This is the tail piece of a quadcopter. It reaches back from two posts and carries a tilting GPS tray. Datum: midway between the posts, on the floor plate; y forward, z up.

- Posts: 6 mm round, 30 mm tall, at x = ±9.75, plain. A roof plate closes them above.
- An antenna holder slides onto the same posts and rests on your part, on a face through z = 16 at y = 0 that rises 14 degrees toward the tail. It reaches up to the roof plate, which holds it down.
- Tray: a lug 16 mm wide, pivoting at y = -29.7, z = 2.6 on an M2.5 x 30 bolt with a 2.75 mm lock nut. The bolt's 100 N must squeeze the lug, so that friction holds the tilt. Heels on the tray land on your legs' sloping tops and end the tilt, at 42 degrees tail down and 16 degrees tail up.
- A receiver aerial lies crosswise behind the posts, on a 1.13 mm lead that needs holding.

Tray and module pull with about 1 N. 2,000 a year, outdoors, and nothing near the aerial may shade it.

Posts, legs and aerial holes run in different directions, and metal would shade the aerial, so I print the fork in PETG. It lies flat and is solid, with the layers along the legs that do the bending.

Two collars with 6.2 mm bores push over the posts. Their tops are cut at the 14 degree slope, so the antenna holder above keeps the fork down and it needs no screws. A cross bar joins the collars.

The legs run back to tips 16 mm apart, the same as the lug, so the bolt has no gap to close before it squeezes. Each tip is 3 mm thick. The bolt spans 22 mm, and 5.25 mm of it stands past the nut. The legs are highest about 15 mm behind the posts and fall toward the pivot, where the load is least.

The aerial passes through 3.6 mm cross holes. Its lead snaps through a 1 mm slit into a 1.8 mm hole in the bar. An upright 3.8 mm hole in each leg takes an aerial tube. A straight tube can stand only about 10 mm above the leg, up to z = 18, where the antenna holder reaches over it.

The part in CadQuery (millimetres):

```python
"""Tail fork."""

import math
import cadquery as cq

SOLE_H = 7.5
ARM_T = 5
MIDDLE_T = 2
MIDDLE_STANDOFF_L = 23
Z_ARM = SOLE_H
Z_MIDDLE = Z_ARM + ARM_T
Z_DECK = Z_MIDDLE + MIDDLE_T
Z_TOP = Z_DECK + MIDDLE_STANDOFF_L
REAR_STANDOFF_L = Z_TOP - Z_ARM
OUTSIDE_R = 1
PRINT_PLAY = 0.1
BED_CHAMFER = 0.4
LEAD_IN, THROUGH = 0.3, 100
REAR_STANDOFF = (9.75, -84)
STANDOFF_D = 6
POST = [(5.3, 1.8), (7.9, 4.4), (11.6, 4.4), (14.2, 1.8), (14.2, -1.8), (10.5, -4.4), (7.9, -4.4), (5.3, -1.8)]
POST_H, POST_SLOPE = 16, 14  # the collars' tops rise toward the tail, and the antenna holder sits on them
POST_BORE = STANDOFF_D + 2 * PRINT_PLAY  # the collars' bore, a push fit on the 6 mm posts
FORK_GAP, FORK_TIP_X, FORK_CHAMFER = 16, 11, 0.7
FORK_PLAN = [(4.6, 1.7), (4.6, -2), (7.1, -8.9), (10.1, -11.4), (11.4, -21), (FORK_GAP / 2, -25.2), (FORK_GAP / 2, -36), (FORK_TIP_X, -36), (FORK_TIP_X, -25.9), (15.6, -23), (16.2, -21.7), (13.7, 1)]
FORK_ROOT_H, FORK_STEP_Y, FORK_CREST, FORK_FALL = 7.5, -12, (-14.6, 9.8), 15.5  # behind its crest the leg falls at this angle
FORK_NOSE, FORK_NOSE_R = [(-32.6, 5.6), (-34.6, 3.6), (-34.6, 1.8), (-32.8, 0)], 2
FORK_BAR, FORK_BAR_Y = (16, 3.6, 4.8), 2.6
FORK_LEAD_D, FORK_LEAD_Z, FORK_LEAD_SLIT = 1.8, 3.5, 1  # the receiver aerial's 1.13 lead snaps into the bar
FORK_RELIEF, FORK_RELIEF_X = [(-1.4, 0), (-1.6, 3.4), (-5, 2.2), (-5.8, 0)], 13.4
AERIAL_AT, AERIAL_D, AERIAL_MOUTH, AERIAL_MOUTH_X = (-16.8, 4.1), 3.6, 5, 14
TUBE_AT, TUBE_D = (11.3, -8), 3.8
PIVOT = (-29.7, 2.6)
PIVOT_CLEAR = 2.7


def across(x):
    """The side view at x: y to the right, z up."""
    return cq.Workplane("YZ", origin=(x, 0, 0))


def above(plane):
    """A block that fills the space above a plane."""
    return cq.Workplane(plane).rect(2 * THROUGH, 2 * THROUGH).extrude(THROUGH)


def onward(start, end, length):
    """The point that lies so far past the end of a line."""
    share = 1 + length / math.dist(start, end)
    return tuple(a + (b - a) * share for a, b in zip(start, end))


def post_top():
    slope = math.radians(POST_SLOPE)
    return cq.Plane((0, 0, POST_H), (1, 0, 0), (0, math.sin(slope), math.cos(slope)))


def fork_top():
    fall = math.radians(FORK_FALL)
    return cq.Plane((0, *FORK_CREST), (1, 0, 0), (0, -math.sin(fall), math.cos(fall)))


def fork_leg(top):
    """The right leg's plan up to a plane, with its edges chamfered."""
    return (
        cq.Workplane("XY")
        .polyline(FORK_PLAN).close()
        .extrude(POST_H)
        .cut(above(top))
        .faces(">Z").edges().chamfer(FORK_CHAMFER)
        .faces("<Z").edges().chamfer(BED_CHAMFER)
    )


post, crest = (REAR_STANDOFF[0], 0), FORK_CREST
step = [(FORK_STEP_Y, 0), (FORK_STEP_Y, FORK_ROOT_H), onward((FORK_STEP_Y, FORK_ROOT_H), crest, OUTSIDE_R)]
side = (
    across(0)
    .polyline([*step, (FORK_NOSE[0][0], POST_H), *FORK_NOSE]).close()
    .extrude(THROUGH)
    .edges("|X and <Y").fillet(FORK_NOSE_R)
)
root = fork_leg(cq.Plane.named("XY", (0, 0, FORK_ROOT_H))).cut(above(cq.Plane.named("XZ", (0, crest[0], 0))))
collar = cq.Workplane("XY").polyline(POST).close().extrude(REAR_STANDOFF_L).cut(above(post_top()))
bar = cq.Workplane("XY", origin=(0, FORK_BAR_Y, 0)).box(FORK_BAR[0] / 2, *FORK_BAR[1:], centered=(False, True, False))
lead = (
    cq.Workplane("XZ", origin=(0, FORK_BAR_Y, FORK_LEAD_Z))
    .circle(FORK_LEAD_D / 2)
    .extrude(FORK_BAR[1], both=True)
    .moveTo(0, FORK_BAR[2] / 2)
    .rect(FORK_LEAD_SLIT, FORK_BAR[2])
    .extrude(FORK_BAR[1], both=True)
)

result = (
    fork_leg(fork_top())
    .intersect(side)
    .union(root)
    .cut(across(FORK_RELIEF_X).polyline(FORK_RELIEF).close().extrude(THROUGH))
    .union(collar)
    .union(bar)
    .copyWorkplane(cq.Workplane("YX", origin=(*post, 0)))
    .cskHole(POST_BORE, POST_BORE + 2 * LEAD_IN, 90)
    .cut(cq.Workplane("XY").moveTo(*TUBE_AT).circle(TUBE_D / 2).extrude(POST_H))
    .cut(across(0).moveTo(*AERIAL_AT).circle(AERIAL_D / 2).extrude(THROUGH))
    .cut(across(0).moveTo(*AERIAL_AT).circle(AERIAL_MOUTH / 2).extrude(AERIAL_MOUTH_X))
    .cut(across(0).moveTo(*PIVOT).circle(PIVOT_CLEAR / 2).extrude(FORK_TIP_X))
    .mirror("YZ", union=True)
    .cut(lead)
)
```
